In a breaker's short-circuit release, a coil of 3.5 turns pulls this moving iron onto a fixed core. Distances are along the axis from the core's face.
- Slide in a plastic bore, 5.6 mm wide at the core and 5.4 mm at its floor, 13.1 mm away.
- Leave a gap of 3.7 mm at rest and close it fully.
- The flux returns through a 1 mm steel yoke leg round the bore, at 8.7 to 9.7 mm. It must reach that leg over the whole stroke.
- Push a plastic rod whose head is 2.5 mm across and 1.6 mm long. The head may carry a gate stub 1.5 mm wide and 0.6 mm high.
- A return spring, 2.4 mm across and 3.5 mm long when solid, stands between core and rod head. It starts at 1.4 N.
- Move at 500 A or more.
- −25 to +60 °C; 1,000,000 a year.

The iron has to fill the bore, carry flux and hold both rod and spring. Low-carbon steel is soft magnetically and cold forms well, so a cup with a closed end comes from wire without turning. It is nickel plated.

At 5.2 mm it keeps 0.2 mm of play at the bore's narrow end. At 500 A the pull is μ₀ × 1750² × 21.2 / (2 × 3.7²) = 3 N on the full circle, or 2.2 N on the bored face, before leakage. The spring holds back 1.4 N.

The length is 13.1 − 3.7 = 9.4 mm. With the gap closed, the tail still reaches 0.7 mm into the yoke leg.

A 2.6 mm bore, 6 mm deep, takes the rod's head and leaves 4.4 mm for the spring. That is more than its solid 3.5 mm, so the plunger can meet the core. A small pocket at the bottom takes the gate stub, so that the head sits flat. At the stub's own size, 1.5 mm wide and 0.6 mm deep, it would leave no clearance, while the head can shift 0.05 mm to either side in the bore. So the pocket is 1.8 mm wide and 0.8 mm deep: with the head fully to one side, 0.1 mm stays free beside the stub, and 0.2 mm beyond its end.

The part in OpenSCAD (millimetres):

```openscad
// Plunger. z = 0 is its open face, 3.7 mm from the core's face at rest; z runs away from the core.

$fn = 96;

PLUNGER_D = 5.2;
PLUNGER_L = 9.4;
PLUNGER_BORE = 2.6;
PLUNGER_DEPTH = 6;
GATE_POCKET = [1.8, 0.8];  // diameter, depth; clears a gate stub of 1.5 x 0.6
PLUNGER = [
    for (p = [
        [0, PLUNGER_DEPTH + GATE_POCKET[1]],
        [GATE_POCKET[0], PLUNGER_DEPTH + GATE_POCKET[1]],
        [GATE_POCKET[0], PLUNGER_DEPTH],
        [PLUNGER_BORE, PLUNGER_DEPTH],
        [PLUNGER_BORE, 0],
        [PLUNGER_D, 0],
        [PLUNGER_D, PLUNGER_L - 0.3],
        [PLUNGER_D - 0.6, PLUNGER_L],
        [0, PLUNGER_L]
    ]) [p[0] / 2, p[1]]
];

rotate_extrude()
    polygon(PLUNGER);
```
